Lift for a toy quadcopter: this propeller turns anticlockwise, seen from above, and must give 78 mN at about 19,000 rpm for no more than 0.36 mN m, and survive light crashes. It sits on a plain 0.8 mm shaft that ends 5.5 mm above the motor's top face, over a pod that rises 1.1 mm above that face and bears one moulded dot, 0.15 mm high, inside a guard 26.6 mm from the axis; when the aircraft is folded, a second propeller lies parallel at the same height, 11 mm from axis to axis. Buyers change it by hand and must be able to tell it from its opposite-handed partner, and 600,000 are needed a year.

PP bends in a crash where a stiffer plastic would snap. The diameter of 47 mm leaves 3.1 mm to the guard. The chord peaks at 7.4 mm, so two folded propellers still pass side by side.

At 19,000 rpm the 26 mm pitch advances 8.2 m/s, while the air through the disc moves at about 4.3 m/s in hover, so the blades keep a lifting angle. The section has 5 % camber, a round nose and a 0.2 mm trailing edge. Behind the nose it is 0.72 mm thick almost to the tip, about the least that fills reliably in PP. Over the last quarter of the chord, 1.9 mm at most, it thins to that edge, so the first mouldings must be looked over for edges that have not filled. The mould parts along the blades' twist. Lift and torque are still to be measured.

Three flats in the bore, 0.06 mm tighter than the shaft, crush as it is pressed on, and grip over about 3.5 mm. A shoulder at the shaft's end holds the hub 0.35 mm clear of the pod's dot. One dot under each blade matches the pod, and the pair keeps the balance.

CAD program (CadQuery, mm):

```python
"""Propeller A. Heights count from the floor under the standing aircraft; the motor's top face is at z = 23.2."""

import cadquery as cq
from math import atan, cos, degrees, hypot, pi, radians, sin, tan

CROWN_Z = 24.3
SHAFT_D = 0.8
SHAFT_L = 5.5
MOTOR_TOP = CROWN_Z - 1.1
HAND_DOTS, DOT_D, DOT_H = {"A": 1, "B": 2}, 0.9, 0.15  # on each pod's crown and under each blade, to pair them
HUB_D, HUB_Z, HUB_TOP, BLADE_Z = 3.7, 24.8, 30, 27.5
HUB_VENT, HUB_BORE, HUB_FLATS = 0.5, SHAFT_D + 0.04, SHAFT_D - 0.06  # three flats in the bore crush on the shaft
PROP_PITCH, ROOT_EASE, CAMBER = 26, 6, 0.05  # the twist eases off inside the radius ROOT_EASE
BLADE_NOSE, TIP_SHARE = 0.6, 0.35
BLADE_T, TRAILING_T, TRAILING_SHARE = 0.72, 0.2, 0.25
BLADE = [(0.8, 2.3), (3.5, 3.9), (6.5, 5.7), (9.5, 6.9), (12.5, 7.4), (15.5, 7.2), (18.2, 6.4), (20.5, 5.2), (22.1, 3.9), (23.1, 2.5), (23.5, 1.3)]  # radius, chord


def polar(r, angle):
    return r * cos(radians(angle)), r * sin(radians(angle))


def rod(d, z0, z1, draft=0.0):
    """An upright round feature, d across at z0; with draft it narrows toward z1."""
    height = abs(z1 - z0)
    base, direction = cq.Vector(0, 0, z0), cq.Vector(0, 0, 1 if z1 > z0 else -1)
    if draft:
        solid = cq.Solid.makeCone(d / 2, d / 2 - height * tan(radians(draft)), height, base, direction)
    else:
        solid = cq.Solid.makeCylinder(d / 2, height, base, direction)
    return cq.Workplane(obj=solid)


def blade_angle(r):
    return degrees(atan(PROP_PITCH / (2 * pi * hypot(r, ROOT_EASE))))


def blade_plane(r):
    """The plane of the blade's section at r: x along the chord toward the leading edge."""
    return cq.Plane(origin=(r, 0, BLADE_Z), xDir=(0, *polar(1, blade_angle(r))), normal=(1, 0, 0))


def camber_point(chord, share, lift=0.0):
    """On the section's mean line, that share of the chord behind the leading edge."""
    return chord * (0.5 - share), CAMBER * chord * (4 * share * (1 - share) - 0.5) + lift


def blade_section(r, chord):
    """A cambered aerofoil with a round nose, which runs out to a fine trailing edge and thins at the tip."""
    t, nose, run_out = min(BLADE_T, TIP_SHARE * chord), min(BLADE_NOSE / chord, 0.3), 1 - TRAILING_SHARE
    point = lambda share, across: camber_point(chord, share, across / 2)
    taper_share, taper_t = 1 - TRAILING_SHARE / 2, t - (t - TRAILING_T) / 3
    return (
        cq.Workplane(blade_plane(r))
        .spline([point(nose, t), point(nose / 4, 0.66 * t), point(0, 0), point(nose / 4, -0.66 * t), point(nose, -t)])
        .threePointArc(point(0.5, -t), point(run_out, -t))
        .threePointArc(point(taper_share, -taper_t), point(1, -TRAILING_T))
        .lineTo(*point(1, TRAILING_T))
        .threePointArc(point(taper_share, taper_t), point(run_out, t))
        .threePointArc(point(0.5, t), point(nose, t))
        .close()
        .val()
    )


def blade_dots(hand):
    """Under the root of a blade; both blades have them, so that they balance."""
    dots = []
    for r, chord in BLADE[2 : 2 + HAND_DOTS[hand]]:
        plane = blade_plane(r)
        start = plane.toWorldCoords(camber_point(chord, 0.4))
        height = BLADE_T / 2 + DOT_H
        dots.append(cq.Solid.makeCone(DOT_D / 2 + height - DOT_H, DOT_D / 2 - DOT_H, height, start, plane.yDir * -1))
    return dots


def propeller(hand):
    """Drawn to turn anticlockwise, seen from above."""
    blade = cq.Workplane(obj=cq.Solid.makeLoft([blade_section(r, chord) for r, chord in BLADE]))
    for dot in blade_dots(hand):
        blade = blade.union(cq.Workplane(obj=dot))

    hub = rod(HUB_D, BLADE_Z, HUB_TOP, draft=1).edges(">Z").fillet(1.3)
    hub = hub.union(rod(HUB_D, BLADE_Z, HUB_Z, draft=1))

    # press fit on the 0.8 mm shaft, with a lead-in; the shoulder under the vent keeps the hub off the pod
    bore_top = MOTOR_TOP + SHAFT_L
    bore = (
        cq.Workplane("XY", origin=(0, 0, HUB_Z))
        .polygon(3, HUB_FLATS / cos(pi / 3))
        .extrude(bore_top - HUB_Z)
        .intersect(rod(HUB_BORE, HUB_Z, bore_top))
    )
    return (
        hub.union(blade)
        .union(blade.rotate((0, 0, 0), (0, 0, 1), 180))
        .cut(bore)
        .cut(rod(HUB_VENT, HUB_Z, HUB_TOP))
        .cut(rod(SHAFT_D + 0.5, HUB_Z, HUB_Z + 0.4, draft=40))
    )


result = propeller("A")
```
